On each side of a quadcopter, the front and rear arms are tied together near their motors so that a push on one is shared by both. Measured from the aircraft's centre, with x to the side and y lengthwise, the tie meets the flat undersides of the arms at M3 screws at (119.2, ±93.8) and (125.7, ±98.4), and the ground is 8 mm below those undersides. It carries about 70 N of pull or compression, follows one arm end rising 1.6 mm above the other in flight, works outdoors over gravel, and is needed 4,000 times a year.

The tie must be stiff lengthwise, yet bend when the arms rise unequally. A flat strip does both. It is routed from 2 mm carbon fibre epoxy sheet and is 8.5 mm wide at the middle.

Over the 187.5 mm between its inner holes, with clamped ends, it buckles at 4π² x 50,000 x 5.67 / 187.5² = 318 N, well above 70 N. The 1.6 mm offset bends it to only 3 x 50,000 x 2 x 1.6 / 187.5² = 14 MPa. A thicker strip would be stressed more by the same offset, and would take room from the nuts above the ground.

The ends flare to carry two holes each, so the strip can't pivot on a single screw. A slot lightens each flare and leaves 3.3 mm of sheet beside the holes. The end edge runs parallel to the arm, 2 mm outside the holes.

The part in CadQuery (millimetres):

```python
"""Brace."""

from math import cos, radians, sin
import cadquery as cq

BRACE_T = 2
M3_HOLE = 3.2
MOTOR_X, MOTOR_Y, ARM_ANGLE = 278.5 / 2, 238 / 2, 35.5
BRACE_SCREWS = [(-31, -8.9), (-23, -8.9)]
BRACE_SIDE = [(114, 94.5, 3), (128, 104.5, 3), (131.6, 99, 3), (122.5, 30, 60)]
BRACE_SLOT = [(121.8, 69.5, 1.5), (125.4, 69.5, 1.5), (128.6, 94.4, 1.5), (121.8, 89.6, 1.5)]


def plate(corners):
    """A plate through corners (x, y, radius)."""
    body = cq.Workplane("XY").polyline([c[:2] for c in corners]).close().extrude(BRACE_T)
    for x, y, radius in corners:
        body = body.edges(cq.selectors.NearestToPointSelector((x, y, BRACE_T / 2))).fillet(radius)
    return body


def on_arm(along, across):
    """From the rear left arm's own coordinates to the frame's."""
    a = radians(ARM_ANGLE)
    return MOTOR_X + along * cos(a) - across * sin(a), MOTOR_Y + along * sin(a) + across * cos(a)


BRACE_HOLES = [on_arm(*p) for p in BRACE_SCREWS]

brace = plate(BRACE_SIDE + [(x, -y, r) for x, y, r in reversed(BRACE_SIDE)])
for end in (1, -1):
    brace = brace.cut(plate([(x, end * y, r) for x, y, r in BRACE_SLOT]))
    brace = brace.cut(
        cq.Workplane("XY")
        .pushPoints([(x, end * y) for x, y in BRACE_HOLES])
        .circle(M3_HOLE / 2)
        .extrude(BRACE_T)
    )

result = brace
```
